4,000 a year of this plate, which passes an ankle servo's torque up into the leg of a small walking robot. Measure everything from the servo's shaft axis, which is level.

A one-armed nylon horn lies on the plate's front face, pointing up. Its hub, 6.9 mm in diameter, reaches 2.7 mm backward. The arm is 18 mm long and 2 thick, with pilot holes for 1.2 mm screws every 2 mm from 4.5 mm out; the sixth is too wide to use. The screws are 5 mm long and come from behind. The servo's gear cover is 4.3 mm behind the horn's face.

Above, a level hip plate, 3 mm thick, has its underside 29 mm up. It is 21 mm wide, with a notch 4.6 mm deep and 3.25 wide in each edge and an M3 x 10 screw coming down in the middle. The foot swings below, 18.5 mm from the axis. The servo stalls at 0.18 N m. The robot weighs 3.4 N.

Torque has to get from the horn into the plate without working loose. I let the hub bear in a 7 mm hole and put screws at 6.5 and 12.5 mm up the arm. Hub and outer screw then share the stall torque: 0.18 / 0.0125 = 14 N.

That only works if hub and screw holes agree, so after laser cutting the hub hole is reamed and the 1.25 mm screw holes are drilled in one jig. The sheet is 3 mm extruded acrylic. It leaves 1.3 mm to the gear cover, and a 5 mm screw just fills plate and arm.

The plate is 21 mm wide like the hip plate, with a round lower end of 10.5 mm radius that the foot clears by 8 mm. On top, two 4.5 mm tabs enter the notches and a T-slot holds an M3 nut. Between the tabs, the shoulder bears on the hip plate out to 5.2 mm from the screw, so stall torque tips the joint with 0.18 / 0.0052 = 35 N, against a clamp of about 100 N.

The model, in OpenSCAD:

```openscad
// Front leg plate.

$fn = 96;
eps = 0.01;

T = 3;  // extruded acrylic to ISO 7823-2, which holds 5%; cast sheet strays too far for the slots
T_LIMIT = 0.15;
TAB_L = T - 2 * T_LIMIT;  // so that no tab stands out of a hip plate cut from thin sheet
M3_HOLE = 3.2;
M12_HOLE = 1.25;
NUT_POCKET_W = 5.7;  // takes an ISO 4032 M3 nut
NUT_POCKET_H = 2.6;
NUT_SEAT = 2.8;  // from the plate's shoulder
STEM_DEPTH = 7.8;
INNER_R = 0.25;
LEAD_IN = 0.4;  // at the tip and the root of each tab
RELIEF_R = 0.4;
HUB_HOLE = 7;
HORN_HOLES = [for (k = [0:6]) 4.5 + 2 * k];
ANKLE_HORN_SCREWS = [for (k = [1, 4]) [HORN_HOLES[k], 0]];
LEG_L = 29;  // ankle axis to hip plate
LEG_W = 21;
LEG_TAB = 4.5;

// A screw's stem and its nut's pocket, running up from a shoulder at y = 0.
module t_slot() {
    translate([-M3_HOLE / 2, -eps])
        square([M3_HOLE, STEM_DEPTH + eps]);
    translate([0, NUT_SEAT + NUT_POCKET_H / 2])
        offset(r = INNER_R)
            square([NUT_POCKET_W - 2 * INNER_R, NUT_POCKET_H - 2 * INNER_R], center = true);
}

// Two tabs with lead-ins, hanging from a shoulder at y = 0.
module tabs(pitch, width) {
    for (x = [-pitch / 2, pitch / 2])
        translate([x, 0])
            polygon([
                [-width / 2, eps],
                [-width / 2, LEAD_IN - TAB_L],
                [LEAD_IN - width / 2, -TAB_L],
                [width / 2 - LEAD_IN, -TAB_L],
                [width / 2, LEAD_IN - TAB_L],
                [width / 2, eps]
            ]);
}

// Round nicks in the shoulder at the tabs' inner roots, where acrylic would crack.
module reliefs(pitch, width) {
    for (side = [-1, 1])
        translate([side * (pitch - width - 2 * RELIEF_R) / 2, 0])
            circle(RELIEF_R);
}

// A leg plate about its ankle axis: round below, two tabs and a T-slot above.
module leg_outline() {
    difference() {
        union() {
            circle(LEG_W / 2);
            translate([-LEG_W / 2, 0])
                square([LEG_W, LEG_L]);
            translate([0, LEG_L])
                rotate(180)
                    tabs(LEG_W - LEG_TAB, LEG_TAB);
        }
        translate([0, LEG_L]) {
            reliefs(LEG_W - LEG_TAB, LEG_TAB);
            rotate(180)
                t_slot();
        }
    }
}

linear_extrude(T)
    difference() {
        leg_outline();
        circle(HUB_HOLE / 2);  // seats the horn's hub
        for (screw = ANKLE_HORN_SCREWS)
            translate([screw[1], screw[0]])
                circle(M12_HOLE / 2);
    }
```
